Fingers and litter must be kept out of the point where a toothed belt runs onto a robot's wheel pulley from below. Take the wheel's axis and the outer face of its carrying arm as datum: the pulley, 62.3 mm over its flanges, turns from 1 to 19 mm outside that face, the wheel begins at 21, the floor lies 50 below the axis, and the belt's lower run leaves forward, rising at about 20°. The arm's flat underside lies 21 below the axis and has M3 threads 8 mm inboard of the face, 13 fore and aft; left and right arms are mirror images, and 200 guards are needed a year.

The guard is a trough round the pulley's lower side, closed toward the arm by a web and hung from a tab with two screws. Trough, web and tab lie in three directions, and 200 a year do not pay for a mould, so it is printed in PA12 powder as one piece.

The trough has an inner radius of 32.5 mm about the wheel's axis, 1.35 mm outside the pulley's flanges. From there it rises at 20° to both ends, along the belt's lower run. With a 2 mm wall its lowest point is 34.5 below the axis, which leaves 15.5 mm to the floor. It ends 19 mm out, 2 mm short of the wheel.

Front and rear are alike, so the same piece, turned round, fits the other side's arm. The 3.6 mm holes let it settle before the screws are tightened.

CAD program (FreeCAD, mm):

```python
"""Belt guard. Covers the belt's nip from below; from above the nip lies open while the robot's lifting deck is raised.

Drawn in its place on the right arm, as seen from the front: the arm's outer face is x = 149, with x growing toward the wheel; the wheel's axis lies at y = 0, z = 50, the floor at z = 0, and forward is -y.
"""

import math
import FreeCAD as App
import Part
from FreeCAD import Vector


def sin(degrees):
    return math.sin(math.radians(degrees))


def cos(degrees):
    return math.cos(math.radians(degrees))


def tan(degrees):
    return math.tan(math.radians(degrees))


CLEAR = {3: 3.4, 4: 4.5, 5: 5.5, 6: 6.6}  # clearance holes, ISO 273
MOTOR_COLLAR = 13
WHEEL_D = 100
AXLE_Z = WHEEL_D / 2
HUB_X1 = 149
HUB_SIZE = (58, 42)
MOTOR_X = 137
PULLEY_X, PULLEY_W = MOTOR_X + MOTOR_COLLAR, 18
GUARD_R, GUARD_T, GUARD_SLOPE, GUARD_Y, GUARD_WEB, GUARD_TAB = 32.5, 2, 20, 33, 3, 2.5  # under the wheel pulley
GUARD_SCREWS, GUARD_Z = [(141, y) for y in (-13, 13)], AXLE_Z - HUB_SIZE[1] / 2


def line(a, b):
    return Part.LineSegment(a, b).toShape()


def bend(start, end, r):
    """Edges from start to end, with an arc of radius r about the wheel's axis between two slopes."""
    dy = math.copysign(r * sin(GUARD_SLOPE), start.y)
    z = AXLE_Z - r * cos(GUARD_SLOPE)
    a, b = Vector(HUB_X1, dy, z), Vector(HUB_X1, -dy, z)
    arc = Part.Arc(a, Vector(HUB_X1, 0, AXLE_Z - r), b).toShape()
    return [line(start, a), arc, line(b, end)]


keel = AXLE_Z - (GUARD_R + GUARD_T) / cos(GUARD_SLOPE)
tip_z = keel + GUARD_Y * tan(GUARD_SLOPE)
left, right = Vector(HUB_X1, -GUARD_Y, tip_z), Vector(HUB_X1, GUARD_Y, tip_z)
inner_left = left + Vector(0, GUARD_T * sin(GUARD_SLOPE), GUARD_T * cos(GUARD_SLOPE))
inner_right = right + Vector(0, -GUARD_T * sin(GUARD_SLOPE), GUARD_T * cos(GUARD_SLOPE))
top_left, top_right = Vector(HUB_X1, -GUARD_Y, GUARD_Z), Vector(HUB_X1, GUARD_Y, GUARD_Z)
x, y = GUARD_SCREWS[1]

outer = bend(left, right, GUARD_R + GUARD_T)
inner = bend(inner_right, inner_left, GUARD_R)
section = Part.Face(Part.Wire(outer + [line(right, inner_right)] + inner + [line(inner_left, left)]))
sheet = section.extrude(Vector(PULLEY_X + PULLEY_W - HUB_X1, 0, 0))

outline = Part.Face(Part.Wire(outer + [line(right, top_right), line(top_right, top_left), line(top_left, left)]))
web = outline.extrude(Vector(-GUARD_WEB, 0, 0))

tab = Part.makeBox(HUB_X1 - (x - 4.5), 2 * (y + 4.5), GUARD_TAB, Vector(x - 4.5, -y - 4.5, GUARD_Z - GUARD_TAB))

guard = sheet.multiFuse([web, tab])
for px, py in GUARD_SCREWS:
    guard = guard.cut(Part.makeCylinder((CLEAR[3] + 0.2) / 2, GUARD_TAB, Vector(px, py, GUARD_Z - GUARD_TAB)))

result = guard.removeSplitter()
Part.show(result)
```
